The station of a robot vacuum empties the robot's bin with a 600 W vacuum motor, which turns at 30,000 rpm and weighs 0.95 kg. It lies level between the station's wall and the end of a casing, and must touch neither.

What the mount meets, the same at both ends of the motor:
- a flat shoulder, with a round spigot 44 mm across and 2.5 long in its middle;
- opposite, a flat wall with a raised ring, 70.4 mm inside and 3 high;
- 3.6 mm between shoulder and wall when the casing is screwed down.

At the inlet end it must also seal, against up to 14 kPa. The motor has at least 2.5 mm of room all round in its casing. Two per station: 60,000 a year.

One soft ring can centre the motor, seal its inlet and keep its hum out of the shell. I cut it from closed-cell EPDM foam on a steel-rule die. A flat ring needs no mould, and closed cells hold the suction.

The bore of 44 mm fits the spigot, and the outside of 70 drops into the raised ring. The sheet is 5 mm thick and is squeezed to 3.6, or 28%. That takes up moulding tolerances at both ends and leaves the foam room to work as a spring.

The motor's 9.3 N is held mostly by friction on the ring's faces, 2,330 mm² at each end. If the foam presses back with 50 kPa, an estimate still to be tested, each end is clamped with about 115 N. Both ends are alike, so the same piece serves twice and can't be mixed up.

CAD program (FreeCAD, mm):

```python
"""Vacuum mount."""

import FreeCAD as App
import Part
from FreeCAD import Vector

thickness = 5

outer = Part.makeCylinder(70 / 2, thickness)
inner = Part.makeCylinder(44 / 2, thickness)

result = outer.cut(inner)
Part.show(result)
```
